A drone's flight electronics stand on a hexagonal deck 443 mm across flats and need a cover against sun and light rain, 60 a year. Above the deck the flight controller rises 38 mm at the centre, and two satellite antennas, 60 mm across and 150 mm fore and aft of it, rise 34 mm and must see the sky through the cover. Four lugs to be bonded inside stand on the deck with their outer faces 237 mm from the centre, leaning inward by 3 degrees; a small outlet cowl with a 12 mm bore and two 2.9 mm screws 28 mm apart goes on top, and the whole may stand 150 mm above the deck at most.

Metal would blind the antennas, so the cover is plastic. ASA keeps its colour and toughness in sunlight. At 60 a year it is vacuum formed over one raised tool, which asks for a shape without undercuts and with soft creases.

The skirt is a hexagon 478 mm across flats with 3 degrees of draft, which releases it from the tool and matches the lugs. All creases are rounded at 4 mm so that the sheet does not thin to nothing there. The wall is 1.6 mm, and the flat facets meet at angles that stiffen it.

The skirt's lower edge hangs 1 mm below the deck's top and stands about 16 mm outside its edge, so air enters all round under a lip that sheds rain. The roof is 98 mm above the deck, well clear of everything below. It lies toward the tail, and the outlet's three holes are drilled there, at the highest level, where warm air collects.

The model, in FreeCAD:

```python
"""Canopy."""

import math

import FreeCAD as App
import Part
from FreeCAD import Vector

CLEAR = {3: 3.4, 4: 4.5, 5: 5.5, 6: 6.6, 8: 9}  # clearance holes
SKIRT_Z, EAVE_Z, ROOF_Z = 704, 745, 803
CANOPY_A, CANOPY_DRAFT, CANOPY_CORNER = 239, 3, 270
ROOF_FRONT, ROOF_REAR, ROOF_HALF = -20, -168, 57
CANOPY_WALL, CANOPY_ROUND = 1.6, 4
VENT_X = -144
VENT_PITCH = 28
VENT_BORE = 12


def polar(r, angle):
    a = math.radians(angle)
    return (r * math.cos(a), r * math.sin(a))


def corner(point, sx, sy):
    return Vector(point.x * sx, point.y * sy, point.z)


def canopy_facets():
    """Each facet as a point and a normal that faces outward; z = 0 is the skirt's lower edge."""
    eave, roof = EAVE_Z - SKIRT_Z, ROOF_Z - SKIRT_Z
    lean = math.tan(math.radians(CANOPY_DRAFT))
    planes = [(Vector(0, 0, roof), Vector(0, 0, 1))]
    for k in range(6):
        planes.append((Vector(*polar(CANOPY_A, 60 * k), 0), Vector(*polar(1, 60 * k), lean).normalize()))
        planes.append((Vector(*polar(CANOPY_CORNER, 30 + 60 * k), 0), Vector(*polar(1, 30 + 60 * k), lean).normalize()))
    r = (CANOPY_A - eave * lean) / math.cos(math.radians(30))
    nose, waist, tail = [Vector(*polar(r, a), eave) for a in (30, 90, 150)]
    front, rear = Vector(ROOF_FRONT, ROOF_HALF, roof), Vector(ROOF_REAR, ROOF_HALF, roof)
    triples = [(front, corner(nose, 1, -1), nose), (rear, tail, corner(tail, 1, -1))]
    triples += [[corner(p, 1, s) for p in t] for t in ((front, nose, waist), (front, waist, rear), (rear, waist, tail)) for s in (1, -1)]
    for a, b, c in triples:
        normal = (b - a).cross(c - a)
        planes.append((a, (normal * math.copysign(1, normal.z)).normalize()))
    return planes


def canopy_body(inset, below=0):
    """The solid under the canopy's skin, inset from it, with rounded creases."""
    body = Part.makeBox(600, 600, 200, Vector(-300, -300, -below - 10))
    for point, normal in canopy_facets():
        outside = Part.makeBox(2000, 2000, 1000, Vector(-1000, -1000, 0))
        outside.Placement = App.Placement(point - normal * CANOPY_ROUND, App.Rotation(Vector(0, 0, 1), normal))
        body = body.cut(outside).Solids[0]
    body = body.makeOffsetShape(CANOPY_ROUND - inset, 1e-4, inter=True)
    return body.cut(Part.makeBox(800, 800, 100, Vector(-400, -400, -below - 100)))


VENT_HOLES = [(VENT_X + s * VENT_PITCH / 2, 0) for s in (-1, 1)]

canopy = canopy_body(0).cut(canopy_body(CANOPY_WALL, 2))
holes = [Part.makeCylinder(CLEAR[3] / 2, 200, Vector(x, y, -50)) for x, y in VENT_HOLES]
holes.append(Part.makeCylinder(VENT_BORE / 2, 200, Vector(VENT_X, 0, -50)))
for hole in holes:
    canopy = canopy.cut(hole)

result = canopy
Part.show(result)
```
